Two half-round sheet covers close over a robot's rotating cable loop and meet edge to edge along two seams. Each seam needs something behind it that joins the two edges, because no hand or spanner reaches inside once the second cover is on.

The covers are 1.5 mm sheet with an inside radius of 91 mm. One M4 button screw comes through each edge, 4° to either side of the seam, 12 mm from the covers' open end. The screws are 6 mm long. Inside, moving cables sweep out to a radius of 80 mm.

Load is light: the covers' own spring and a knock. The covers come off whenever the cables are renewed, so the threads see repeated use. There are two seams on each robot and 400 robots a year, so 800 pieces.

The screws can only be driven from outside, so the threads must be in this piece. It is a curved strap that lies against the covers: 182 mm across its outside, to match their inner radius of 91.

S235 steel, 4 mm thick, gives an M4 thread nearly six turns. That stands repeated use better than threads in the 1.5 mm covers would. The strap's inner face lies at radius 87, still 7 mm clear of the cables.

It spans 9° to each side of the seam, about 29 mm round the curve, and is 16 mm wide. With the screws 12 mm from the covers' end, its edge stays 4 mm inside.

The blank is laser-cut, pressed to its curve in a die, since 29 mm is too short for bending rolls, then tapped at ±4° and zinc-plated. It is screwed to one cover first, and the other cover then closes onto it.

CAD program (CadQuery, mm):

```python
"""Seam strap. The origin is on the axis of the sleeve that the two covers form, level with the screws, 12 mm inside its open end; the seam is on +x."""

from math import cos, radians, sin
import cadquery as cq

SLEEVE_D = 185
SLEEVE_SHEET = 1.5


def radial(r, angle):
    """The plane that looks outward from a cylinder about z; its x runs round the cylinder."""
    out = cq.Vector(*polar(1, angle), 0)
    return cq.Plane(origin=out * r, xDir=cq.Vector(0, 0, 1).cross(out), normal=out)


def polar(r, angle):
    return r * cos(radians(angle)), r * sin(radians(angle))


SEAM_ANGLE = 4
SEAM_SCREW_D, SEAM_SCREW_DEPTH = 4, 6
STRAP_HALF, STRAP_WIDE, STRAP_THICK = 9, 16, 4

# behind the sleeve's seam
outer = SLEEVE_D / 2 - SLEEVE_SHEET
inner = outer - STRAP_THICK
strap = (
    cq.Workplane("XY")
    .moveTo(*polar(inner, STRAP_HALF))
    .threePointArc((inner, 0), polar(inner, -STRAP_HALF))
    .lineTo(*polar(outer, -STRAP_HALF))
    .threePointArc((outer, 0), polar(outer, STRAP_HALF))
    .close()
    .extrude(STRAP_WIDE / 2, both=True)
)

for side in (-1, 1):
    screw = cq.Workplane(radial(outer, side * SEAM_ANGLE)).circle(SEAM_SCREW_D / 2).extrude(-SEAM_SCREW_DEPTH)
    strap = strap.cut(screw)

result = strap
```
